Design the flange of an outer wing spar for a 70 kg drone. One lies on top of the web and one below, in both wings, so we need 120 a year; I'd like a single part number.

Stations run outboard from the wing seam. A metal root fitting, 12 mm wide, supports the flange from station 8 and ends at 262. Its M3 threads lie on the flange's centre line, from station 20 to 209 at 27 mm pitch. From station 228 a 6 mm plywood web carries on to 1912, where the flange may end. Both are also bonded to it. The wing skin lies 3 mm above the seat, so nothing may stand proud.

At 3.8 g the flange carries 16 kN at station 209, 5.6 kN at station 1000 and almost nothing at the tip, in tension below and compression above.

The force falls steadily towards the tip, so the width does too: from 30 mm at the root to 12 mm, in 2.5 mm sheet. That thickness fits under the skin with its bond line. I choose 7075-T6, laser-cut to a plain tapered strip 1,903 mm long.

The worst section is the last screw hole, at station 209. The strip is 28 mm wide there, and hole and countersink leave about 59 mm2. 16 kN gives 270 MPa, against a yield of about 500 MPa. At station 1000 it is 108 MPa.

Eight 3.4 mm holes are drilled in a jig and countersunk to 6.8 mm, so the M3 heads lie flush. The outline is symmetric about its centre line, and one part therefore serves top and bottom, left and right. Anodising prepares the faces for the adhesive, which is far stiffer than the screws and carries nearly all the load. The screws press the joint together while it cures, and would have to take 2 kN each if the bond failed.

CAD program (FreeCAD, mm):

```python
"""Spar cap."""

import FreeCAD as App
import Part
from FreeCAD import Vector

SPAN = 5000
SEAM_X = 575
PANEL = SPAN / 2 - SEAM_X
CAP_W = (30, 12)
CAP_T = 2.5
EYES = (8, 192)
CAP_SCREWS = range(20, 210, 27)
AILERON_TO = 1912
CLEAR = {3: 3.4, 4: 4.5, 5: 5.5, 6: 6.6, 8: 8.5}
DOWN = Vector(0, 0, -1)


def taper(ends, station):
    return ends[0] + (ends[1] - ends[0]) * station / PANEL


def bores(at, along, d, depth, countersink):
    """The solids that a drilled and countersunk hole takes away."""
    return [
        Part.makeCylinder(d / 2, depth, at, along),
        Part.makeCone(countersink / 2, 0, countersink / 2, at, along),
    ]


def cap_blank():
    corners = [
        Vector(s, side * taper(CAP_W, s) / 2, -CAP_T / 2)
        for s, side in ((EYES[0] + 1, -1), (AILERON_TO, -1), (AILERON_TO, 1), (EYES[0] + 1, 1))
    ]
    profile = Part.Face(Part.makePolygon(corners + corners[:1]))
    return profile.extrude(Vector(0, 0, CAP_T))


cap = cap_blank()
for s in CAP_SCREWS:
    for tool in bores(Vector(s, 0, CAP_T / 2), DOWN, CLEAR[3], CAP_T + 2, countersink=6.8):
        cap = cap.cut(tool)

result = cap
Part.show(result)
```
